Between frame and thigh on the wearer's left, a back-assist suit has a short link with two hinges. 300 a year.

Origin: the waist axis in the rope's plane, outward positive. The hip axis is parallel, 55 mm away.

At the waist a fixed tongue, from -17 to -5 mm, has stop flats 16 mm from the axis. Beside it turns a 44.5 mm pulley, centred 5 mm off the axis, from -4.5 to 3.8 mm. The 12 mm pin runs in two flanged bushes, 14 mm outside and 7 mm long, one at each side of tongue and pulley.

At the hip sit two 12 x 28 x 8 mm bearings. A 54 mm drum turns round them, from -3.5 mm outward, on a 20 mm neck that swings from -20° to 120°, upward positive, and needs stops. At 0° the neck points 50° below the line from waist axis to hip axis. Thigh plates turn at ±11.5 mm; the inner one comes within 26 mm of the waist axis.

Two 3 mm rope legs pass from pulley to drum, below the axes. Load 3,100 N. Mud and rain.

Two hinges, a drum and a rope share 23 mm between the thigh plates, so the link is 22 mm thick and mostly pockets. It is milled from 6061-T6 from both sides, and from the waist end for the fork's slots, and painted.

At the waist it is a fork with 6 mm cheeks, bored 14 mm for the bushes. The fork's floor, 16 mm from the axis, meets the tongue's flats and so forms the waist stops. A deeper slot beside it clears the pulley. The inner cheek stands outside the 22 mm, out to -24 mm, and is cut round at 25 mm from the waist axis so that the thigh plate passes.

At the hip both bearings sit in one bore, 16 mm deep, in a 34 mm hub, against a 1.5 mm lip. The drum turns round that hub in a pocket over a 7 mm web. The pocket opens in a sector whose two walls stop the neck at -20° and 120°.

A 9 mm hole, drilled along the link, takes both rope legs and guards them. The taut rope clears it by 1 mm, but a slack one rubs on its two mouths, in the pulley's slot and in the drum's pocket, and sharp edges there would chafe it. Both are therefore rounded before the link is painted. The mouth in the slot has a radius of 0.4 mm, since the slot's wall stands only 0.5 mm beside the hole. The mouth in the pocket runs aslant through a round wall, so it is rounded by hand, to 0.5 mm; the program gives that as a note and leaves the edge plain.

CAD program (FreeCAD, mm):

```python
"""Link left: the right link, mirrored. The waist axis is the origin, the hip axis lies along x, y points down and z outward."""

import FreeCAD as App
import Part
from FreeCAD import Vector
from math import acos, atan2, cos, degrees, hypot, radians, sin

frame_tilt = 7
lead_in = 0.4
press = 0.02  # holes for dowels and bearing rings are so much under size
hip_x = 230  # the rope's plane
link_length = 55
link_droop = 30
link_thick = 22
hip_range = (-20, 120)
tongue_faces = (213, 225)
tongue = (18, 16, 20)  # from the waist axis to its underside, its two stop faces and its top
waist_bush = (14, 7, 20, 1)  # outside, length, flange, its thickness
eccentric = (5, -52)  # throw, direction
waist_pulley_d = 44.5
link_boss = 21
link_hub_radius = 33
link_bulge = (32, -28, 21)
link_dip = 30
link_web = 7
link_gap = 0.6
link_ear = (13, 25, 120)  # the inner cheek: its radius behind and before the waist pin, and the way its flanks face
rope_way = (9, -24.8, 50)  # drilled along the link: diameter, offset, end
rope_round = 0.4  # at its mouth in the pulley's slot, whose wall stands 0.5 beside it
hip_bearing = (12, 28, 8)  # two angular contact bearings 7001A back to back, since the push of the thigh pad, further in, tilts the joint
hub_d = 34
hub_lip = 1.5
hub_hole = 24
pulley_d = 54
neck_width = 20
neck_angle = -73
side_gap = 0.5


def polar(r, angle):
    return Vector(r * cos(radians(angle)), r * sin(radians(angle)), 0)


def around(*circles):
    """A face whose edge runs anticlockwise round circles (x, y, radius); a negative radius is a hollow."""
    normals, marks = [], []
    for a, b in zip(circles, circles[1:] + circles[:1]):
        normals.append(degrees(atan2(b[1] - a[1], b[0] - a[0]) - acos((a[2] - b[2]) / hypot(b[0] - a[0], b[1] - a[1]))))
    for k, (x, y, r) in enumerate(circles):
        turn = (normals[k] - normals[k - 1]) % 360 - 360 * (r < 0)
        marks.append([Vector(x, y, 0) + polar(r, normals[k - 1] + turn * f) for f in (0, 0.5, 1)])
    edges = []
    for here, there in zip(marks, marks[1:] + marks[:1]):
        edges.append(Part.Arc(*here).toShape())
        edges.append(Part.LineSegment(here[-1], there[0]).toShape())
    return Part.Face(Part.Wire(edges))


def bore(d, depth, pointed=False):
    """A bore below z = 0, with a lead-in; it ends flat, or in the drill's point."""
    shape = Part.makeCylinder(d / 2, depth, Vector(0, 0, -depth))
    shape = shape.fuse(Part.makeCone(d / 2, d / 2 + lead_in, lead_in, Vector(0, 0, -lead_in)))
    if pointed:
        shape = shape.fuse(Part.makeCone(0, d / 2, 0.3 * d, Vector(0, 0, -depth - 0.3 * d)))
    return shape.removeSplitter()


half_link = link_thick / 2
link_turn = link_droop - frame_tilt  # from the thigh's angles to the link's
tongue_z = [x - hip_x for x in tongue_faces]
cheek_z = half_link - waist_bush[1] + waist_bush[3]  # the inside of the link's outer cheek
lap_z = tongue_z[0] - waist_bush[3]  # the inside of the link's inner cheek
ear_z = lap_z - half_link + cheek_z
pocket_z = link_web - half_link
pocket_r = pulley_d / 2 + link_gap
bearing_z = hub_lip - half_link
hub_top = bearing_z + 2 * hip_bearing[2]
neck_ends = [neck_angle + link_turn + a for a in hip_range]
link_slots = ((tongue[1], lap_z, cheek_z), (eccentric[0] + waist_pulley_d / 2 + link_gap, tongue_z[1] - side_gap, cheek_z))


def link_outline():
    dip = polar(link_boss + link_dip, 66)
    return around((0, 0, link_boss), link_bulge, (link_length, 0, link_hub_radius), (dip.x - 3, dip.y + 7, -link_dip))


def link_opening():
    """What the hip pulley's neck sweeps; its two walls are the hip's stops."""
    hub, reach = Vector(link_length, 0, 0), 70
    a, b = neck_ends
    walls = [hub + polar(neck_width / 2, a - 90), hub + polar(neck_width / 2, b + 90)]
    points = [walls[0], walls[0] + polar(reach, a), hub + polar(2 * reach, (a + b) / 2), walls[1] + polar(reach, b), walls[1]]
    return Part.Face(Part.makePolygon(points + points[:1]))


def make_ear():
    """The inner cheek of the link's fork."""
    rear, front, flank = link_ear
    corner = polar(front - 4, flank - degrees(acos((rear - 4) / (front - 4))))
    outline = around((0, 0, rear), (corner.x, -corner.y, 4), (2 * front, 0, front), (corner.x, corner.y, 4))
    ear = outline.extrude(Vector(0, 0, -ear_z)).common(Part.makeCylinder(front, -ear_z))
    return ear.translated(Vector(0, 0, ear_z))


def make_link_right():
    """The waist axis is the origin, the hip axis lies along x, z points outward."""
    link = link_outline().extrude(Vector(0, 0, link_thick)).translated(Vector(0, 0, -half_link))
    link = link.fuse(make_ear()).removeSplitter()

    hub = Vector(link_length, 0, 0)
    pocket = link_opening().extrude(Vector(0, 0, link_thick))
    pocket = pocket.fuse(Part.makeCylinder(pocket_r, link_thick, hub))
    pocket = pocket.cut(Part.makeCylinder(hub_d / 2, link_thick, hub)).removeSplitter()
    link = link.cut(pocket.translated(Vector(0, 0, pocket_z)))

    link = link.cut(Part.makeCylinder(hub_d / 2 + 1, link_thick, hub + Vector(0, 0, hub_top)))
    link = link.cut(Part.makeCylinder(hub_hole / 2, 2 * link_length, hub - Vector(0, 0, link_length)))
    link = link.cut(bore(hip_bearing[1] - press, hub_top - bearing_z).translated(hub + Vector(0, 0, hub_top)))

    for floor, low, high in link_slots:
        link = link.cut(Part.makeBox(link_length, 2 * link_length, high - low, Vector(floor - link_length, -link_length, low)))

    rope = bore(rope_way[0], rope_way[2], pointed=True)
    rope.Placement = App.Placement(Vector(0, rope_way[1], 0), App.Rotation(Vector(0, 1, 0), -90))
    link = link.cut(rope).removeSplitter()

    mouth = link_slots[1][0]  # the other mouth, in the drum's pocket, is rounded by hand to 0.5 before painting
    rim = [e for e in link.Edges if isinstance(e.Curve, Part.Circle) and abs(e.Curve.Center.x - mouth) < 0.01]
    link = link.makeFillet(rope_round, rim)

    link = link.cut(Part.makeCylinder(waist_bush[0] / 2, 2 * link_length, Vector(0, 0, -link_length)))
    return link.removeSplitter()


piece = make_link_right()

result = piece.mirror(Vector(0, 0, 0), Vector(0, 1, 0))
Part.show(result)
```
